- Lets a service engineer take a power supply out of a machine's base through the rear opening, with only two screws undone from above.
- Datum: the centre of the supply's underside.
- The supply is 215 x 115 x 30 mm and weighs 0.9 kg. Its underside has four M4 threads, 6 mm deep, on a 150 x 50 mm rectangle.
- The mounting plate below is flat. It offers two M4 threads at x ±116.5 mm, y 0, and has 9 mm holes under the supply's four threads.
- A motor driver stands 128 mm to the right of the datum; to the left 145 mm is free.
- Dry indoor air. 120 a year.

The supply's own threads face down, out of reach once it is installed. A flat carrier solves that: the supply is screwed to it on the bench, and the carrier is then screwed down from above.

It is 115 mm wide like the supply, and 250 mm long. That leaves a 17.5 mm tab at each end. The tab's screw sits 9 mm from the supply's case, so a button head with a 3.8 mm radius still has 5 mm of room. The right end stays 3 mm clear of the driver.

Laser cut 1.9 mm galvanised sheet needs no bend and no paint. It lies flat on the mounting plate, which carries the weight.

All six holes are 4.5 mm, plain clearance for M4. An M4 x 6 screw reaches 4.1 mm into the supply, short of the thread's end.

The part in CadQuery (millimetres):

```python
"""Supply carrier, drawn in its place on the mounting plate: the centre of the supply's underside is at (-115, 405, 1.9)."""

import cadquery as cq

TRAY_T = 1.9
SUPPLY_AT = (-115, 405)
SUPPLY_PITCH = (150, 50)
CARRIER_L = 250
CARRIER_W = 115
CARRIER_PITCH = 233
CLEARANCE = {3: 3.4, 4: 4.5, 5: 5.5, 6: 6.6}


def make_supply_carrier():
    """With two screws undone, the power supply comes out on it through the rear opening."""
    return (
        cq.Workplane("XY", origin=(*SUPPLY_AT, 0))
        .rect(CARRIER_L, CARRIER_W)
        .extrude(TRAY_T)
        .edges("|Z")
        .fillet(4)
        .faces(">Z")
        .workplane(origin=(*SUPPLY_AT, TRAY_T))
        .rarray(*SUPPLY_PITCH, 2, 2)
        .hole(CLEARANCE[4])
        .faces(">Z")
        .workplane(origin=(*SUPPLY_AT, TRAY_T))
        .rarray(CARRIER_PITCH, 1, 2, 1)
        .hole(CLEARANCE[4])
    )


result = make_supply_carrier()
```
